An IGBT module in a UPS gives off 250 W through a flat face of 62 x 122 mm. Keep that face's sink under 95 °C in a 30 °C room.

Datum: centre of the module's face, on top of its thermal pad; height away from it. Four M4 screws come through the module at 48 x 110 mm and reach 10.8 mm past the face; they also clamp the joint. A thin thermal pad lies between.

Air comes along the 122 mm direction, at 14 l/s in the worst case, with one fan stopped. The duct's roof is 68.8 mm above the face. Its rear wall is 101.8 mm from the centre, and lets the air out through a window 88 mm wide, from 8 to 64 mm above the face. The fans start 135.8 mm the other way. A second sink stands 200 mm to the side; chokes between the two come within 55 mm of the centre and rise 55 mm above the face. 4,000 a year.

Straight fins along the air suit an extrusion, so I take aluminium 6063-T6, sawn to 200 mm. Twelve fins, 2 mm thick and 60 high at a pitch of 8, stand on a base of 90 x 8 mm. The 6 mm gaps are a tenth of their depth, which an extrusion die's tongues can bear. At 68 mm high, the sink leaves 0.8 mm under the roof, so little air slips over it.

The fins offer 12 x 2 x 60 x 200 mm = 0.29 m². They are cooler toward their tips, which leaves them about 87% effective. At an assumed 25 W/m²K, 250 W needs 40 K. The air itself warms by 15 K. That makes about 85 °C at the hot end, still to be tested.

The base is milled flat for the pad, then drilled and tapped through for M4. The screws come out 2.8 mm beyond it, and their 48 mm spacing puts them in the middle of a gap between fins.

The part in OpenSCAD (millimetres):

```openscad
// Heat sink.

$fn = 96;

MODULE_HOLES = [48, 110];
HOLE_D = 4;
SINK_L = 200;
SINK_BASE = 8;
FIN_H = 60;
FIN_T = 2;
FIN_PITCH = 8;
FINS = 12;

sink_width = (FINS - 1) * FIN_PITCH + FIN_T;
eps = 0.01;

module fins() {
    // rooted slightly into the base
    for (i = [0 : FINS - 1])
        translate([i * FIN_PITCH - sink_width / 2, -SINK_L / 2, SINK_BASE - eps])
            cube([FIN_T, SINK_L, FIN_H + eps]);
}

module base() {
    difference() {
        translate([-sink_width / 2, -SINK_L / 2, 0])
            cube([sink_width, SINK_L, SINK_BASE]);
        for (x = [-1, 1], y = [-1, 1])
            translate([x * MODULE_HOLES[0] / 2, y * MODULE_HOLES[1] / 2, -eps])
                cylinder(d = HOLE_D, h = SINK_BASE + 2 * eps);
    }
}

module sink() {
    union() {
        base();
        fins();
    }
}

sink();
```
